- Roofs the rear half of a delivery robot's food cabinet and fills most of the gap under the arch above.
- Datum: centreline, wheel axis (y rearward), floor; mm.
- Below: a steel carrier, top at 915, with holes for screws from underneath at ±176/40 and ±176/150. It has four windows over the top tray: from x 18 to 122 on either side, and from y -105 to -5 and 22 to 122.
- Round it: clear panes with inner faces at x ±190 and y 210, inner corner radius 36, rear top edge at 930.
- Ahead: a front lid reaches back to y 13; its rim is at 938, and it should lap over this part.
- Above: the arch's underside, between y 87 and 157, is no lower than 965 within x ±139, falling to 929 at ±194 with 40 radius corners.
- A 2.5 mm lead comes down from the arch at 80/118 and runs forward under the front lid at x 80.
- Wiped daily; 1,200 a year.

Panes, arch and front lid set the outline, and the shape has a step in it, so this is a moulding: ABS, 3 mm thick, with draft on its outer walls.

A low pan, 15 mm high, ends level with the rear pane and stays 0.5 mm inside the panes. From it a hood rises to 954 mm, 11 mm under the arch's lowest middle part. It narrows upward from 170 to 146 mm half width, to follow the falling ends of the arch. Its front slope misses the 3 mm: as drawn, the wall there grows from 2.5 mm at the foot to 4.2 mm at the crest, which may show as a sink mark. The inner face must be laid parallel to the outer one, 3 mm inside it, before the mould is cut.

The front edge stands at y 5, so the front lid laps over it by 8 mm, and the mould's gate mark hides there. The lap alone does not keep water out: the front lid's rim hangs 8 mm above the pan, whose edge is rounded downward, so water wiped forward can run over it and reach the carrier's windows 10 mm ahead. The model still lacks a lip there: the edge needs an upright one, 2 mm thick and up to 933 mm, before the mould is cut; that stays 5 mm under the front lid's rim. Four bosses take tapping screws from below, so the top has no screw heads to wipe round. The lead enters through a 10 mm hole in the hood and leaves by a 6 mm notch in the front rim. The hole lies over a window of the carrier, so through a flush one, water spilt or wiped across the hood could drip onto the top tray. A raised rim round the hole, 3 mm high and 2 mm thick, turns that water aside; it still passes 8 mm under the arch.

CAD program (build123d, mm):

```python
"""Rear lid."""

import math
from build123d import *

WALL = 3
SEAM = 0.5  # gap between two covers
DRAFT = math.tan(math.radians(1))
ST42_PILOT = 3.4
LEAN, ARCH_Y, ARCH_Z = 12, -42, 200
DOOR_LEAD_X, DOOR_LEAD_HOLE = 80, 10  # the door switches' lead drops from the arch into the lid's hood
TRAY_Z = 270
TRAY_PITCH = 215
LEVELS = [TRAY_Z + k * TRAY_PITCH for k in range(4)]  # three trays and the lid
CARRIER_X = 190
REAR_LID_BOLTS = [(x, y) for x in (-176, 176) for y in (40, 150)]
PANE_T = 4
PANE_R = 36
CABINET_BACK = 214
LID_EDGE = 5
REAR_LID_Y, REAR_LID_H, REAR_LID_EDGE, LID_PILOT = 5, 15, 8, 14
HOOD, HOOD_R = [(LEVELS[3] + REAR_LID_H - WALL, 170, 72, 199), (954, 146, 90, 197)], 18  # height, half width, front and back
HOLE_RIM_T, HOLE_RIM_H = 2, 3  # the rim round the lead's hole keeps water on the hood off the top tray


def both_sides(half):
    """An outline that is symmetric in x, from its right half."""
    return [*half, *((-x, y) for x, y in reversed(half))]


def rounded(points, radii):
    """A polygon with a radius at each corner (one for all, or a list)."""
    with BuildSketch() as outline:
        Polygon(*points, align=None)
        for point, r in zip(points, radii if isinstance(radii, (list, tuple)) else [radii] * len(points)):
            if r:
                fillet(outline.vertices().sort_by_distance((*point, 0))[0], r)
    face = outline.face()
    return face if face.normal_at().Z > 0 else -face


def plate(half, span, radii):
    """A rectangle, symmetric in x; radii: one for all corners, or those at the low and the high end."""
    low, high = radii if isinstance(radii, tuple) else (radii, radii)
    return rounded([(half, span[0]), (half, span[1]), (-half, span[1]), (-half, span[0])], [low, high, high, low])


def lofted(*sections):
    return Solid.make_loft([s.outer_wire() for s in sections], ruled=True)


def pin(at, z0, z1, d, draft=DRAFT):
    """A round boss or core pin along z, d across at z0, that grows by its draft toward z1."""
    return Solid.make_cone(d / 2, d / 2 + abs(z1 - z0) * draft, abs(z1 - z0), Plane((*at, z0), z_dir=(0, 0, z1 - z0)))


def bore(at, z0, z1, d):
    return Solid.make_cylinder(d / 2, abs(z1 - z0), Plane((*at, min(z0, z1))))


def lid_body(half, span, radii, z, h, edge, t):
    """An upturned pan with draft and a rounded top edge, or what lies t inside it."""
    def outline(height, inset):
        return Pos(0, 0, height) * plate(half - inset, (span[0] + inset, span[1] - inset), tuple(r - inset for r in radii))
    with BuildPart() as body:
        extrude(outline(z, t), h - t, taper=1)
        fillet(body.edges().group_by(Axis.Z)[-1], edge - t)
    return body.part


def rear_lid_body(t):
    """A low pan with a hood that fills most of the gap under the arch."""
    with BuildPart() as hood:
        add(lofted(*(Pos(0, 0, z - t * k) * plate(half - t * (1.3 - 0.9 * k), (front + t, back - t), HOOD_R - t) for k, (z, half, front, back) in enumerate(HOOD))))
        fillet(hood.edges().group_by(Axis.Z)[-1], LID_EDGE - t)
    return lid_body(CARRIER_X - SEAM, (REAR_LID_Y, CABINET_BACK - PANE_T - SEAM), (REAR_LID_EDGE + 2, PANE_R - SEAM), LEVELS[3], REAR_LID_H, REAR_LID_EDGE, t) + hood.part


def lid(body, roof, bolts):
    with BuildPart() as shell:
        add(body(0))
        add(body(WALL), mode=Mode.SUBTRACT)
        add([pin(p, LEVELS[3], roof, 8.5) for p in bolts])
        add([pin(p, roof, LEVELS[3], ST42_PILOT - 0.2, DRAFT / 2) for p in bolts], mode=Mode.SUBTRACT)
        if roof - LEVELS[3] > LID_PILOT:  # a tall boss grips with its upper end only
            add([pin(p, roof - LID_PILOT, LEVELS[3], 4.8, DRAFT / 2) for p in bolts], mode=Mode.SUBTRACT)
    return shell.part


HOOD_HOLE = (DOOR_LEAD_X, ARCH_Y + (HOOD[1][0] - ARCH_Z) * math.tan(math.radians(LEAN)))


def lid_notch():
    """The door lead leaves the rear lid here, under the front one."""
    section = rounded(both_sides([(3.2, LEVELS[3] - 1), (3, LEVELS[3] + 6)]), [0, 2, 2, 0])
    return Solid.extrude(Plane.XZ.offset(1 - REAR_LID_Y) * Pos(DOOR_LEAD_X, 0) * section, (0, WALL + 2, 0))


with BuildPart() as cover:
    add(lid(rear_lid_body, LEVELS[3] + REAR_LID_H - WALL, REAR_LID_BOLTS))
    add(pin(HOOD_HOLE, HOOD[1][0] + HOLE_RIM_H, HOOD[1][0] - 1, DOOR_LEAD_HOLE + 2 * HOLE_RIM_T))
    add([bore(HOOD_HOLE, HOOD[1][0] - WALL, HOOD[1][0] + HOLE_RIM_H, DOOR_LEAD_HOLE), lid_notch()], mode=Mode.SUBTRACT)

result = cover.part
```
